A survey boat's equipment box is opened for its batteries and must shut out rain and spray for ten days at a time. This seal lies between the box's top and a flat lid of 424 × 520 × 2.5 mm with 20 mm corners, round an opening of 380 × 470 mm with 8 mm corners. From the common centre, M5 screws stand at x ±201 with y ±70 and ±210, and at y ±247 with x 0 and ±140. Each passes a metal ring 10 mm across and 2 mm high, which sets the gap. The lid warms in the sun. 30 seals are needed a year.

The rings fix the gap at 2 mm, so the seal's thickness sets the squeeze. I take 3 mm closed-cell EPDM foam, which is pressed by a third. Solid rubber would need far more force than a thin lid can give between screws 140 mm apart. Open-cell foam would soak up water.

The ring is one piece, without joints that could leak. It runs from the opening's edge to 1 mm inside the lid's, which makes it 21 mm wide along two sides and 24 mm along the others. Fourteen 10 mm holes let the metal rings stand on the box. At least 5 mm of foam is left on each side of a hole, so the seal goes all round every screw.

It is cut from sheet straight from the drawing. A punching die would not pay at this number.

The part in CadQuery (millimetres):

```python
"""Lid gasket."""

import cadquery as cq

SIDES = (1, -1)  # signs for screws mirrored about the centre
FOAM = 3
SPACER_D = 10
LID = (424, 520)
LID_R = 20
LID_OPENING, OPENING_R, LID_SCREW_FRAME = (380, 470), 8, (402, 494)
LID_SCREWS = [(s * LID_SCREW_FRAME[0] / 2, y) for s in SIDES for y in (-210, -70, 70, 210)] + [(x, s * LID_SCREW_FRAME[1] / 2) for s in SIDES for x in (-140, 0, 140)]

opening = cq.Workplane("XY").rect(*LID_OPENING).extrude(FOAM).edges("|Z").fillet(OPENING_R)

gasket = (
    cq.Workplane("XY")
    .rect(LID[0] - 2, LID[1] - 2)
    .extrude(FOAM)
    .edges("|Z")
    .fillet(LID_R - 1)
    .cut(opening)
    .faces(">Z")
    .workplane(origin=(0, 0, FOAM))
    .pushPoints(LID_SCREWS)
    .hole(SPACER_D)
)

result = gasket
```
